A flat tail fin, 2 mm thick, lies against the left side of a model helicopter's 8 mm aluminium boom. We need the piece on the other side that holds it there. Two 1.7 x 6 mm tapping screws come through the fin, 6.8 mm above and below the boom's axis. The boom is thin tube and mustn't be drilled here.

The same piece must steady the tail's control rod, a 1.4 mm stainless wire that passes 1.5 mm to the right of the boom's axis and 13.7 mm below it. The rod's next supports are 134 mm ahead and 50 mm behind, and it must not bow under the 17 N of a stalled servo. It is threaded in from behind after this piece is on. Build rate: 3,000 a year.

Without support here the rod would span 184 mm and buckle at π² x 193,000 x 0.189 / 184² = 10.6 N, too little for a stalled servo. With it the longer of the two spans beside it is 134 mm, good for 20 N. So the clamp grows an arm with a closed eye, which holds the wire whichever way it tries to bow.

The clamp is a saddle, open to the left, that drops onto the boom from the right. It stops 0.6 mm short of the fin, so the screws pull both tight on the tube and no hole is needed in it. The wall is 1.6 mm and the length along the boom 6 mm.

The eye is 3 mm inside, which passes the wire and leaves room for its sway, and 2 mm thick. PA6 is tough and slides well on steel. The mould opens along the boom, which forms saddle and eye together, and a slide cores the two 1.3 mm screw holes.

CAD program (CadQuery, mm):

```python
"""Fin clamp. A saddle that the fin's two screws draw onto the boom; its z is the boom's axis, its x points to the right side."""

import math
import cadquery as cq

stud_reach = 3.5
horn_t = 2.3
small_pilot = 1.3
horn_z, tail_horn_r = 9.5, 7.5
boom_z = 88
boom_d = 8
tail_servo = (48.5, 6.8, 68.75)
pivot_screw_l = 7
pivot_hub_l = 6.8
tail_x, tail_z, tail_y = 380, boom_z + 1, 26
tail_link_l = 7.5
yoke_h = 3.4
ring_w = 3.6
crank_out, crank_in, crank_seat = 12, 16, -4.5
crank_z = crank_seat - (pivot_screw_l + pivot_hub_l) / 2
crank_y = tail_y - tail_link_l - yoke_h - ring_w / 2
fin_screws_x = 318
fin_screw_off = 6.8
clamp_w = 6
clamp_wall = 1.6
rod_dip, rod_draw = 0.9, 0.4  # half of the pushrod's sway, at the horn and at the bellcrank
rod_eye_d, rod_eye_wall, rod_eye_t = 3, 1.3, 2  # closed eyes for the tail pushrod, on its guide and on the fin's clamp


def tapered_bar(a, a_d, b, b_d):
    """Two circles and the tangents between them."""
    along = math.atan2(b[1] - a[1], b[0] - a[0])
    lean = math.acos((a_d - b_d) / 2 / math.dist(a, b))

    def rim(centre, d, angle):
        return centre[0] + d / 2 * math.cos(angle), centre[1] + d / 2 * math.sin(angle)

    return (
        cq.Workplane("XY")
        .moveTo(*rim(a, a_d, along + lean))
        .threePointArc(rim(a, a_d, along + math.pi), rim(a, a_d, along - lean))
        .lineTo(*rim(b, b_d, along - lean))
        .threePointArc(rim(b, b_d, along), rim(b, b_d, along + lean))
        .close()
    )


def rod_eye(x, root):
    """An arm from this point of a clamp on the boom, with a closed eye round the tail pushrod."""
    middle = rod_passes(x)
    plane = cq.Workplane("XY").moveTo(*middle)
    return (
        tapered_bar(root, 4, middle, 3)
        .extrude(rod_eye_t / 2, both=True)
        .union(plane.circle(rod_eye_d / 2 + rod_eye_wall).extrude(rod_eye_t / 2, both=True))
        .cut(plane.circle(rod_eye_d / 2).extrude(rod_eye_t, both=True))
    )


rod_start = cq.Vector(*tail_servo) + cq.Vector(0, horn_z + horn_t + stud_reach, tail_horn_r)
rod_end = cq.Vector(tail_x - crank_out, crank_y - crank_in, tail_z + crank_z - stud_reach)


def rod_passes(x):
    """Where the tail pushrod passes this station, from the boom's axis: the middle of its sway as the horn dips and the bellcrank draws in."""
    u = (x - rod_start.x) / (rod_end.x - rod_start.x)
    level = rod_start + (rod_end - rod_start) * u
    return round(level.y + rod_draw * u, 1), round(level.z - boom_z - rod_dip * (1 - u), 1)


back = 0.6 - boom_d / 2
clamp = (
    cq.Workplane("XY")
    .circle(boom_d / 2 + clamp_wall)
    .extrude(clamp_w / 2, both=True)
    .union(cq.Workplane("XY").box(5, 2 * fin_screw_off + 4, clamp_w, centered=(False, True, True)).translate((back, 0, 0)))
    .cut(cq.Workplane("XY").box(5, 4 * boom_d, 2 * clamp_w).translate((back - 2.5, 0, 0)))
    .cut(cq.Workplane("XY").circle(boom_d / 2).extrude(clamp_w, both=True))
    .cut(cq.Workplane("XY").box(boom_d, boom_d, 2 * clamp_w).translate((-boom_d / 2, 0, 0)))
    .union(rod_eye(fin_screws_x, (back + 2.5, -fin_screw_off - 1)))
)
screw_holes = (
    cq.Workplane("YZ")
    .pushPoints([(s * fin_screw_off, 0) for s in (1, -1)])
    .circle(small_pilot / 2)
    .extrude(2 * boom_d, both=True)
)

result = clamp.cut(screw_holes)
```
